- Removable underside of a powered forearm.
- Datum: elbow axis = z, x toward the wrist, -y down. Parts inside are tilted by 9°, so they face -81°.
- Skin at x = 21, 55, 94, 131: lowest y -48, -49, -46, -42; half width 37, 38, 37, 34.
- Seam with the shell: (-20, -17), (64, -23), (166, -42). Elbow ball: radius 34. Its neck, a cone toward the upper arm, comes nearest with the elbow fully extended: from radius 32 about (-13.4, -3.1), tilted by 13°, to 34.7 about (-30, -8).
- Screw seats: M3 at (113.7, -37.3, -8), 2.9 mm at (140.4, -33.6, -8.5).
- Handwheel, 24 x 18 mm, centre (91.8, -33.7, 2), moves 6.25 mm each way along its axis; fingertips turn it.
- Brake lever, 4 mm wide, z -14.1 to -11.7, pivot (69.8, -9.8), reach 34 mm, swings 15° toward the elbow. It needs end stops and must not be knocked.
- Charging nose, 5 mm, at (126.1, -32.8, 15); button, 4 mm, at (138, -30.9, 15).
- Splashes; behind the handwheel a case of its own keeps them off the dry drive. 60 a year.

A curved skin with this many pockets suits laser-sintered PA12: no mould, and everything in one piece. The wall is 2.5 mm, painted, with a 0.2 mm seam to the shell and 1.3 mm of air round the ball.

Fingertips need room beside the handwheel, so a round scoop, about 30 mm wide and 7 mm deep, opens the skin there. Its wall is 1.4 mm. The wheel has 0.5 mm of play over its whole travel.

The lever lies in a dish of 24.5 by 9.5 mm. The floor is 29.5 mm from the pivot, so 4.5 mm of lever stand out of it for a fingertip, yet the tip stays about 3 mm below the skin, where a table edge can't catch it. The ends of its slot are the lever's stops.

Two 9 mm posts reach in to the screw seats, with the heads sunk and 2 mm of nylon under them. The charging nose and the button pass through holes 0.4 mm wider than they are.

CAD program (CadQuery, mm):

```python
"""Lower panel."""

import math
import cadquery as cq

BALL_R = 34
NECK_TOP = (-30, -8, 34.7)
NECK_FOOT = (13.8, 13, 32)
FRAME_BOSS = 20.7
BELT_CENTRES = 70.5
BELT_SLOPE = -8
DRIVE_SLOPE = 9
BULKHEAD_X = (35, 43)
BALANCER_AT = (-27, 2)
LEVER_Z = (6.6, 9)
LEVER_HALF = 2
LEVER_THROW = 15
LEVER_DISH = (-15, 9.5, -20, -10.5)
LEVER_FLOOR = 29.5
HANDWHEEL_X, HANDWHEEL_D, HANDWHEEL_END_D, HANDWHEEL_LENGTH, HANDWHEEL_TURNS = 9, 24, 16, 18, 5  # each way
PORTS_X = (52, 64)
PORTS_Y = -31.5
PORTS_Z = 15
PORT_NOSES = (5, 4)
FOREARM = [(-14, -29, 29, -30, 6, (3, 2.4), -8), (-7, -33, 33, -37, 11, (3.2, 2.4), -8), (2, -35, 35, -43, 15, (3.4, 2.4), -8), (21, -37, 37, -48, 21, (3.4, 2.4), -8),
           (55, -38, 38, -49, 26, (3.1, 2.4), -8), (94, -37, 37, -46, 29, (2.7, 2.4), -8), (131, -34, 34, -42, 28, (2.4, 2.3), -7), (160, -31, 31, -37, 27, (2.2, 2.2), -5),
           (188, -29, 29, -32, 26.5, 2.1, -3), (215, -27, 27, -28.5, 26, 2, -1), (250, -25.5, 25.5, -26, 25.5, 2, 0), (280, -25, 25, -25, 25, 2, 0)]
SHELL_WALL = 2.5
SEAM = 0.2
SHELL_START = 12
LOWER_PANEL_EDGE = [(-20, -17), (-1, -18), (32, -20), (64, -23), (119, -27), (148, -32), (166, -42)]
SHELL_MOUTH = [(SHELL_START, 40), (SHELL_START, -9.5), (5, -16), (1, -21), (-10, -35), (-10, -60)]
SCOOP_AT, SCOOP, SCOOP_WALL = (21, -43, 8), (16.5, 11), 1.4  # the handwheel's scoop in the drive's frame: its radius and its depth
WHEEL_WINDOW = (5.6, 24, -4.4, 6)


def section(x, y0, y1, z0, z1, n, mid):
    """The outline across X at x: y0 to y1 wide at height mid, z0 to z1 high. n, above and below mid: 2 an ellipse, 3 full, 6 nearly square."""
    y, half, edges = (y0 + y1) / 2, (y1 - y0) / 2, []
    for high, power in zip((z1 - mid, z0 - mid), n):
        turns = [k * math.pi / 400 for k in range(401)]
        rise = [abs(math.sin(t)) ** (2 / power) if 0 < k < 400 else 0 for k, t in enumerate(turns)]
        fine = [cq.Vector(x, y + half * math.copysign(abs(math.cos(t)) ** (2 / power), math.cos(t)), mid + high * r) for t, r in zip(turns, rise)]
        run = [0]
        for a, b in zip(fine, fine[1:]):
            run.append(run[-1] + (b - a).Length)
        points, i = [fine[0]], 0
        for k in range(1, 12):
            s = run[-1] * k / 12
            while run[i + 1] <= s:
                i += 1
            points.append(fine[i] + (fine[i + 1] - fine[i]) * ((s - run[i]) / (run[i + 1] - run[i])))
        points.append(fine[-1])
        ways = [cq.Vector(0, 0, math.copysign(run[-1] / 12, way * high)) for way in (1, -1)]
        edges.append(cq.Edge.makeSpline(points, tangents=ways, parameters=list(range(13)), scale=False))
    return cq.Wire.assembleEdges(edges)


def even(rows):
    """Rows at even steps, on curves that pass through the given ones and never overshoot them: a loft through uneven sections bulges."""
    flat = [(*r[:5], *(r[5] if isinstance(r[5], tuple) else (r[5], r[5])), r[6]) for r in rows]
    steps = [math.hypot(b[0] - a[0], max(abs(v - u) for u, v in zip(a[1:5], b[1:5]))) for a, b in zip(flat, flat[1:])]
    rates = [[(v - u) / h for u, v in zip(a, b)] for a, b, h in zip(flat, flat[1:], steps)]
    slopes = [rates[0], *([2 * p * q / (p + q) if p * q > 0 else 0 for p, q in zip(a, b)] for a, b in zip(rates, rates[1:])), rates[-1]]
    out, count = [], min(max(round(sum(steps) / 15), 20), 40)
    for i in range(count):
        s, k = i * sum(steps) / (count - 1), 0
        while k < len(steps) - 1 and s > steps[k]:
            s, k = s - steps[k], k + 1
        t, h = s / steps[k], steps[k]
        r = [(1 + 2 * t) * (1 - t) ** 2 * a + t * (1 - t) ** 2 * h * p + t * t * (3 - 2 * t) * b + t * t * (t - 1) * h * q for a, b, p, q in zip(flat[k], flat[k + 1], slopes[k], slopes[k + 1])]
        out.append((*r[:5], (r[5], r[6]), r[7]))
    return out


def body(rows, wall=0.0, past=1.0):
    """A smooth solid along X through rows (x, y0, y1, z0, z1, n, mid). With wall: the room inside, which runs past the open ends."""
    if wall:
        def slope(k, i):
            a, b = rows[max(k - 1, 0)], rows[min(k + 1, len(rows) - 1)]
            return (b[i] - a[i]) / (b[0] - a[0])

        inner = [(r[0], *(r[i] + wall * math.hypot(1, slope(k, i)) * (1 if i % 2 else -1) for i in range(1, 5)), *r[5:]) for k, r in enumerate(rows)]
        first, last = inner[0], inner[-1]
        rows = [(first[0] - past, *first[1:]), *inner[1:-1], (last[0] + past, *last[1:])]
    return cq.Solid.makeLoft([section(*r) for r in even(rows)])


UPRIGHT = cq.Plane(origin=(0, 0, 0), xDir=(1, 0, 0), normal=(0, 1, 0))  # rows whose height lies along y
COARSE = {1.6: 0.35, 2: 0.4, 2.5: 0.45, 3: 0.5, 4: 0.7, 6: 1, 8: 1.25}
CLEAR = {2: 2.2, 2.5: 2.7, 3: 3.4, 4: 4.5}


def polar(r, angle, centre=(0, 0)):
    return centre[0] + r * math.cos(math.radians(angle)), centre[1] + r * math.sin(math.radians(angle))


def heading(a, b):
    return math.degrees(math.atan2(b[1] - a[1], b[0] - a[0]))


def swung(point, angle, centre=(0, 0)):
    """A point of a frame that lies at centre and is turned by angle."""
    return polar(math.hypot(*point), heading((0, 0), point) + angle, centre)


DISC_AT = polar(BELT_CENTRES, BELT_SLOPE)
DRIVE_IN_FOREARM = cq.Location((*DISC_AT, 0), (0, 0, 1), DRIVE_SLOPE)


def in_forearm(piece):
    """Places a piece that is drawn in the drive's frame."""
    return cq.Workplane(obj=piece.val().moved(DRIVE_IN_FOREARM))


def pocket(x0, x1, z0, z1, radius, floor):
    """A rounded block in the drive's frame, from floor below its axis down through the skin."""
    block = (
        cq.Workplane("XZ", origin=((x0 + x1) / 2, -floor, (z0 + z1) / 2))
        .rect(x1 - x0, z1 - z0)
        .extrude(50 - floor)
        .edges("|Y")
        .fillet(radius)
    )
    return in_forearm(block)


def rod(at, d, start, end):
    """A cylinder in the drive's frame that points down from at."""
    x, y, z = at
    return in_forearm(cq.Workplane("XZ", origin=(x, y - start, z)).circle(d / 2).extrude(end - start))


def neck(gap):
    """The ball's neck, a cone toward the upper arm with the elbow fully extended, grown by gap."""
    (x, y, top), (distance, tilt, foot) = NECK_TOP, NECK_FOOT
    foot_plane = cq.Plane(origin=(*polar(gap - distance, tilt), 0), xDir=(*polar(1, tilt + 90), 0), normal=(*polar(1, tilt), 0))
    top_wire = cq.Workplane("YZ", origin=(x, y, 0)).circle(top + gap).val()
    foot_wire = cq.Workplane(foot_plane).circle(foot + gap).val()
    return cq.Workplane(obj=cq.Solid.makeLoft([top_wire, foot_wire]))


def forearm_body(inset=0.0):
    return cq.Workplane(obj=body(FOREARM, inset).moved(cq.Location(UPRIGHT)))


PANEL_SEATS = [(sum(BULKHEAD_X) / 2, -34, -8), (66, -34.5, -8.5)]  # for the M3 and the 2.9 mm screw


def scoop(wall):
    radius, depth = SCOOP[0] + wall, SCOOP[1] + wall
    dome = (
        cq.Workplane(cq.Plane(origin=SCOOP_AT, xDir=(0, 0, -1), normal=(1, 0, 0)))
        .moveTo(radius, 0)
        .ellipseArc(radius, depth, 0, 90)
        .lineTo(0, 0)
        .close()
        .revolve(360, (0, 0), (0, 1))
    )
    return in_forearm(dome)


def barrel(gap, travel):
    """The room that the handwheel's body takes over its travel each way."""
    r, end, middle = HANDWHEEL_D / 2 + gap, HANDWHEEL_END_D / 2 + gap, HANDWHEEL_LENGTH / 2
    reach = middle + gap
    bend = ((r - end) ** 2 + reach**2) / (2 * (r - end))
    half = math.asin(reach / bend) / 2
    arc_x, arc_y = travel + bend * math.sin(half), r - bend * (1 - math.cos(half))
    room = (
        cq.Workplane("XY", origin=(HANDWHEEL_X + middle, *BALANCER_AT))
        .moveTo(-travel - reach, 0)
        .lineTo(-travel - reach, end)
        .threePointArc((-arc_x, arc_y), (-travel, r))
        .lineTo(travel, r)
        .threePointArc((arc_x, arc_y), (travel + reach, end))
        .lineTo(travel + reach, 0)
        .close()
        .revolve(360, (0, 0), (1, 0))
    )
    return in_forearm(room)


x0, x1, z0, z1 = LEVER_DISH
room = forearm_body(SHELL_WALL)
for seat in PANEL_SEATS:
    room = room.cut(rod(seat, 9, 0, 30))
room = room.cut(pocket(x0 - 1.5, x1 + 1.5, z0 - 1.5, z1 + 1.5, 5.5, LEVER_FLOOR - 1.8))
room = room.cut(scoop(SCOOP_WALL))

edge = [(x, y - SEAM) for x, y in LOWER_PANEL_EDGE]
below_edge = (
    cq.Workplane("XY", origin=(0, 0, -50))
    .spline(edge)
    .lineTo(edge[-1][0], -70)
    .lineTo(edge[0][0], -70)
    .close()
    .extrude(100)
)
part = forearm_body().cut(room).intersect(below_edge)

# Trims the panel's rear end and clears the ball.
mouth = cq.Workplane("XY", origin=(0, 0, -50)).polyline([*SHELL_MOUTH, (-30, -60), (-30, 40)]).close().extrude(100)
ball = cq.Workplane("XY").sphere(BALL_R + 1.3).rotate((0, 0, 0), (0, 0, 1), 180)
part = part.cut(mouth).cut(ball).cut(neck(0.7))

part = part.cut(scoop(0))
part = part.cut(barrel(0.5, HANDWHEEL_TURNS * COARSE[8]))
part = part.cut(pocket(*WHEEL_WINDOW, 5, -BALANCER_AT[0] + 5))  # blunts the lip where the handwheel's room comes through the skin
part = part.cut(pocket(*LEVER_DISH, 4, LEVER_FLOOR))  # the brake's lever ends 3 below the skin, where only a fingertip reaches it
slot = (
    cq.Workplane("XY", origin=(0, 0, LEVER_Z[0] - 0.4 - FRAME_BOSS))
    .polyline([(LEVER_HALF, -25), (LEVER_HALF, -45), *[swung((-LEVER_HALF, y), -LEVER_THROW) for y in (-45, -25)]])
    .close()
    .extrude(LEVER_Z[1] - LEVER_Z[0] + 0.8)
)
part = part.cut(in_forearm(slot))  # for the brake's lever
for seat in PANEL_SEATS:
    part = part.cut(rod(seat, CLEAR[3], 0, 30)).cut(rod(seat, 6.2, 2, 30))
for x, d in zip(PORTS_X, PORT_NOSES):
    part = part.cut(rod((x, PORTS_Y, PORTS_Z), d + 2 * SEAM, 0, 20))

result = part
```
